- Part of the end stop of a robot's turning base: it passes the blow of a steel pin to a polyurethane block.
- The block, 20 wide, 15 high and 20 long, lies in the middle of a pocket 28 wide, 15 deep and 30 long. One shoe, glued to the block, fills the space at each end. The pocket's upright corners have a 3 mm radius, which leaves 22 mm of flat end wall.
- The hardened pin, Ø10, arrives through a groove 12 wide in the pocket's end wall and touches the upper 10 mm of the shoe's height.
- The blow is estimated at 6.3 kN, rarely, from either end; the far shoe then rests against its own end wall.
- A narrow strap lies flat across the pocket's top, and the shoes must slide freely under it.
- 1,000 needed yearly.

The pin alone would cut into the soft block, so a steel plate has to spread its force. Pocket and block leave 5 mm at each end, and that is the thickness.

I make it 22 mm wide. It covers the whole block and overlaps the 12 mm groove by at least 4 mm on each side, so the far shoe cannot be pushed out through it. The height of 14.7 mm leaves 0.3 mm of play between the pocket's floor and the strap.

With the pin pressing in the middle and the block carrying evenly, bending is about 6300 x 20 / 8 / 61 = 260 MPa. The line contact is far harsher, about 2,100 MPa, and would dent soft steel. So I laser-cut the shoe from C45, harden it, tumble it and blacken it. The corners have a 1 mm radius.

The part in OpenSCAD (millimetres):

```openscad
// Buffer shoe, drawn lying on its face: x is its width, y its height in the pocket and z its thickness.

$fn = 96;

SEAM = 0.3;

J1_STOP_BUFFER = [20, 15, 20]; // width, height and the length that is squeezed
SHOE_W = 22;
SHOE_T = 5;

module rectangle_rounded(width, height, r) {
    offset(r = r)
        square([width - 2 * r, height - 2 * r], center = true);
}

linear_extrude(height = SHOE_T)
    rectangle_rounded(SHOE_W, J1_STOP_BUFFER[1] - SEAM, 1);
```
